We clamp a bought welding torch between two halves. The fixed half exists; please design the loose one, which comes off when the torch is changed. 300 a year.

The torch has a waist 36 mm across and 54 mm long between larger shoulders. Datum: the torch's axis, with Z 0 lying 0.5 mm inside the rear shoulder; X points to your half. The fixed half's face is 0.5 mm behind the axis, at X −0.5. It has four M5 threads, 14 mm deep, at Y ±23 and Z 21 and 47. A pin in the fixed half already sets the torch's angle.

The torch's case is plastic and must be gripped evenly. A wrist that stops hard can put up to 80 N m on the clamp. Spatter flies about, and the fitter reaches the screws from the +X side only.

Even grip on a plastic case calls for a long half-round seat. The jaw is 53 mm long, so it fills the waist with 0.5 mm free at each end, and its seat has the torch's own 18 mm radius.

From Z 0 to 15 the seat is relieved by 0.5 mm in radius. The middle of the screws is at Z 34, that of a full seat at Z 26.5. Tightened alike, they would press a full seat with 1 + 6 × 7.5 / 53 = 1.85 times the mean at the front end and only 0.15 times at the rear. The 38 mm that grip are centred on the screws, and press with 53 / 38 = 1.4 times that mean all along.

The fixed half needs the same relief, 0.5 mm in radius from Z 0 to 15, and its designer is asked for it. Until it has that, its side of the torch is still pressed unevenly, with 1.85 times the mean in front and 0.15 times at the rear.

The jaw's face stands back 0.5 mm from the axis. With the other half that leaves a 1 mm gap, so the screws press on the torch and not on metal.

If the stop tries to tip the torch out, two screws take it over their 26 mm spacing: 80,000 / 26 / 2 = 1.5 kN each, which an M5 bears easily. Their heads sit in 9 mm counterbores on 17.5 mm of metal, and M5 × 30 then reaches 11.5 mm into the thread.

The jaw is milled from 6061-T6. It is 58 mm wide with bevelled outer corners, and 48 mm wide over the first 13 mm. The front end has a half-round notch.

The part in build123d (millimetres):

```python
"""Torch jaw."""

from collections import namedtuple
from math import cos, radians, sin, sqrt
from build123d import *

JAW_L = 53
JAW_W = 58
JAW_BORE = 36
JAW_SPLIT = 0.5
JAW_FLAT, JAW_BEVEL, JAW_COLLAR_W, JAW_COLLAR_L, JAW_NOTCH = 30, 8, 48, 13, 8
JAW_SCREWS = [(y, z) for y in (-23, 23) for z in (21, 47)]
Thread = namedtuple("Thread", "pitch core clear head counterbore key")
METRIC = {2: Thread(0.4, 1.6, 2.4, 3.8, 4, 1.5), 3: Thread(0.5, 2.5, 3.4, 5.5, 5.8, 2.5), 4: Thread(0.7, 3.3, 4.5, 7, 7.4, 3),
          5: Thread(0.8, 4.2, 5.5, 8.5, 9, 4), 6: Thread(1, 5, 6.6, 10, 11, 5), 8: Thread(1.25, 6.8, 9, 13, 14, 6), 10: Thread(1.5, 8.5, 11, 16, 17, 8)}
UP, DOWN = (Align.CENTER, Align.CENTER, Align.MIN), (Align.CENTER, Align.CENTER, Align.MAX)
CUT = Mode.SUBTRACT
Arc = namedtuple("Arc", "r z radius")  # a point of an outline that is reached by an arc


def polar(r, angle):
    return r * cos(radians(angle)), r * sin(radians(angle))


def circle_of(r, count, start=0):
    return [polar(r, start + 360 * k / count) for k in range(count)]


def section(points, plane=Plane.XZ):
    """The sketch inside an outline."""
    with BuildSketch(plane) as sketch:
        with BuildLine():
            for a, b in zip(points, points[1:] + points[:1]):
                RadiusArc(a[:2], b[:2], b.radius) if isinstance(b, Arc) else Line(a[:2], b[:2])
        make_face()
    return sketch.sketch


def drill(d, depth):
    """Holes down from the current locations."""
    Cylinder(d / 2, depth, align=DOWN, mode=CUT)


def on_top(z, points):
    return Locations(*[(x, y, z) for x, y in points])


def jaw_outline():
    """Half of the torch clamp, on the +X side of its bore."""
    half, edge = JAW_W / 2, sqrt((JAW_BORE / 2) ** 2 - JAW_SPLIT ** 2)
    return [(JAW_SPLIT, -half), (half - JAW_BEVEL, -half), (half, -JAW_FLAT / 2), (half, JAW_FLAT / 2), (half - JAW_BEVEL, half), (JAW_SPLIT, half),
            (JAW_SPLIT, edge), Arc(JAW_BORE / 2, 0, JAW_BORE / 2), Arc(JAW_SPLIT, -edge, JAW_BORE / 2)]


def jaw_blank():
    """It is narrower below its screws."""
    with BuildPart() as jaw:
        extrude(section(jaw_outline(), Plane.XY), JAW_L, (0, 0, 1))
        with on_top(0, circle_of((JAW_COLLAR_W + JAW_W) / 2, 2, 90)):
            Box(2 * JAW_W, JAW_W, JAW_COLLAR_L, align=UP, mode=CUT)
    return jaw.part


JAW_SEAT = 18
JAW_RELIEF, JAW_RELIEF_L = 0.5, 15  # the rest of the seat is centred on the screws

with BuildPart() as jaw:
    add(jaw_blank())
    Cylinder(JAW_BORE / 2 + JAW_RELIEF, JAW_RELIEF_L, align=UP, mode=CUT)
    with Locations(*[Pos(JAW_SEAT, y, z) * Rot(0, 90, 0) for y, z in JAW_SCREWS]):
        drill(METRIC[5].clear, JAW_W)
        Cylinder(METRIC[5].counterbore / 2, JAW_W, align=UP, mode=CUT)
    with Locations(Pos(JAW_W / 2, 0, JAW_L) * Rot(0, 90, 0)):
        drill(JAW_NOTCH, JAW_W / 2)

result = jaw.part
```
